Over each level of a delivery robot, an infrared sensor notices when a dish is taken, and a light shows which level to serve. Both sit behind one window in the column.

What the window must do:
- pass infrared, and enough visible light for the signal, while hiding the circuit board;
- fill a flat recess of 275 x 24 mm, with 3 mm corners and 1.5 mm deep, flush with the panel;
- cover the opening of 170 x 14 mm in its middle and, at the lowest and highest level, two 12 mm screw holes, 110 mm to each side;
- come off for service, when those screws are needed, and go back on unbroken;
- bear two soft rubber shades that press lightly on its back.

It meets splashes of food and daily wiping. 8,000 are needed a year.

Being pulled off and put back is the hard part for a strip this long and thin. Polycarbonate bends where acrylic would crack, so I take smoke-grey sheet, 1 mm thick. I choose the tint by what it passes at that thickness: about a third of the visible light and most of the infrared, so the light shows and the board doesn't.

The outline is a plain rectangle of 274.2 x 23.2 mm with 3 mm corners. The 0.8 mm of play lets it drop into its recess without force. At 8,000 a year a steel-rule die is cheap and quick, and polycarbonate of this thickness can be cut on one without splitting.

There are no holes or clips. Removable closed-cell foam tape, 0.5 mm thick, holds the window to the ledge round the opening, and the smooth face wipes clean. Fresh tape goes on each time the window has been off.

That tape sets the thickness of the sheet: 1 mm and 0.5 mm together fill the 1.5 mm recess. Sheet of 1.5 mm would stand 0.5 mm proud, and a recess of 2 mm to sink it would leave only 1 mm of the panel's 3 mm wall.

On its tape, the window's back lies 1 mm below the panel's face. The rubber shades, 9.8 mm long, end 1.2 mm below it and would miss the window by 0.2 mm. I'm asking their designer for 10.3 mm, which squeezes them by 0.3 mm.

The tape runs all round the window's edge, 4 mm wide; above and below the opening the window overlaps the panel by 4.6 mm. With tape at the ends only, a slit of 0.5 mm would stay open along both long sides, and splashes would creep in behind the window, through the opening to the board and through the screw holes into the column. The model below has only the window, without its tape.

CAD program (CadQuery, mm):

```python
"""Sensor window."""

import cadquery as cq

PANE = 1  # thickness of the window; 0.5 of foam tape behind it fills the recess of 1.5
SENSOR_SIZE = (275, 24)
SENSOR_R = 3
SENSOR_PLAY = 0.8  # of the window in its recess: 0.4 on each side


size = SENSOR_SIZE
r = SENSOR_R
play = SENSOR_PLAY

pane = (
    cq.Workplane("XY")
    .rect(size[0] - play, size[1] - play)
    .extrude(-PANE)
    .edges("|Z")
    .fillet(r)
)

result = pane
```
